- Housing of a two-stage air actuator on a diaphragm valve; 800 a year, 40 g at most.
- Datum: the flat top of the coupling below, which has an M16 × 1 hole, 9.5 deep. A loose bush there, 9.9 across, reaches up to −8.3 and must be kept in.
- Lower piston: 31.7 across, from 3.5 to 7.5 when shut, lifts 0.5. Its O-ring, centred at 5.5, seals on a 32 bore.
- Its 7.9 rod goes down through the floor, with an O-ring at −3 for an 8.2 bore. A pressed plastic guide, 10 × 3.5, carries the rod below that.
- A divider cup, 34.45 outside, stands at 10 and is pressed down by air. The room under it must breathe.
- Cap: seats at 37, thread M36 × 1 × 7.5, then a 34.45 pilot to 26.
- Air 6.2 bar, 930 N on the cap. 120 °C.
- Keys pass outside: 38 mm across at most.

Weight picks the material. The part has about 10 cm³, which is 28 g in 6061-T6 and would be some 80 g in steel. It is turned from bar and anodised.

The outside is 37.8, so the keys just pass. The bores widen upward in steps, 32, 34.5 and 36, so the pistons, divider and cap go in from the top, and the step at 10 mm is the divider's shoulder. The thinnest wall is at the cap's thread, 0.9 mm: 930 N on 104 mm² is 9 MPa.

A 1 mm vent lets the room over the lower piston breathe. Its edge would cut an O-ring on the way in, so the bore is relieved to 32.6 from 8 mm up and the ring passes without touching. A 20° lead-in then eases it into the 32 bore. Open, the ring's groove ends at 7.0, just below the lead-in at 7.2. The rod's bore has a lead-in too.

The M16 spigot is 8 long. Its mouth is bored to 10 for the guide, so the 9.9 bush could slip into it; the guide, pressed in flush against its step, shuts the bush in with 0.3 mm to spare.

The part in build123d (millimetres):

```python
"""Cylinder."""

from math import radians, tan
from build123d import *

LEAD_IN = 0.8
LEAD_ANGLE = 20
PLAY = 0.1
CLEAR = 0.3
PITCH, RELIEF_W, RELIEF_DEEP, THREAD_START = 1, 2, 0.75, 0.7
BUSH_D = 10
GUIDE_L = 3.5
SPIGOT_D = 16
SPIGOT_L = 8
ACTUATOR_D, CYLINDER_H, CYLINDER_R, VENT_D, VENT_Z = 37.8, 37, 1, 1, 9
FLOOR_T, PISTON_BORE, SHOULDER_Z, DIVIDER_BORE = 2.5, 32, 10, 34.5
CAP_THREAD = 36
CAP_THREADED = 7.5
ROD_D = 8
ROD_BORE = ROD_D - PLAY + CLEAR
FLARE = 2 * LEAD_IN * tan(radians(LEAD_ANGLE))
UP = (Align.CENTER, Align.CENTER, Align.MIN)


def rod(d, z0, z1, mode=Mode.ADD):
    with Locations((0, 0, z0)):
        Cylinder(d / 2, z1 - z0, align=UP, mode=mode)


def bore(d, z0, z1):
    rod(d, z0, z1, Mode.SUBTRACT)


def turned(*points, mode=Mode.ADD):
    """Revolves a half section, given as (diameter, z)."""
    with BuildSketch(Plane.XZ) as half:
        Polygon(*[(d / 2, z) for d, z in points], align=None)
    revolve(half.sketch.faces(), Axis.Z, mode=mode)


def rims(piece, *places):
    """The circular edges at each (diameter, z)."""
    return [e for e in piece.edges().filter_by(GeomType.CIRCLE)
            if any(abs(2 * e.radius - d) + abs(e.arc_center.Z - z) < 0.001 for d, z in places)]


def lead_in(d, z, way):
    """The cone at a bore's mouth that eases an O-ring in; way is +1 if the bore runs upward."""
    turned((0, z), (d + FLARE, z), (d, z + way * LEAD_IN), (0, z + way * LEAD_IN), mode=Mode.SUBTRACT)


def threaded_shank(piece, d, length, start=THREAD_START):
    """A male thread down from z = 0, with its relief and start."""
    rod(d - 2 * RELIEF_DEEP, -RELIEF_W, 0)
    rod(d, -length, -RELIEF_W)
    chamfer(rims(piece, (d, -length)), start)


thread_end, relief_z = CYLINDER_H - CAP_THREADED - PITCH, VENT_Z - VENT_D
with BuildPart() as cylinder:
    rod(ACTUATOR_D, 0, CYLINDER_H)
    fillet(rims(cylinder, (ACTUATOR_D, 0)), CYLINDER_R)
    threaded_shank(cylinder, SPIGOT_D, SPIGOT_L)
    bore(ROD_BORE, -SPIGOT_L, FLOOR_T)
    bore(BUSH_D, -SPIGOT_L, GUIDE_L - SPIGOT_L)
    bore(PISTON_BORE, FLOOR_T, CYLINDER_H)
    bore(PISTON_BORE + FLARE, relief_z, CYLINDER_H)     # the O-ring passes the vent without touching
    bore(DIVIDER_BORE, SHOULDER_Z, CYLINDER_H)
    bore(CAP_THREAD - PITCH, thread_end - PITCH / 2, CYLINDER_H)
    bore(CAP_THREAD, thread_end, CYLINDER_H)
    lead_in(ROD_BORE, FLOOR_T, -1)
    lead_in(PISTON_BORE, relief_z, -1)
    with Locations(Pos(Z=VENT_Z) * Rot(Y=90)):          # vents the room over the lower piston
        bore(VENT_D, 0, ACTUATOR_D)

result = cylinder.part
```
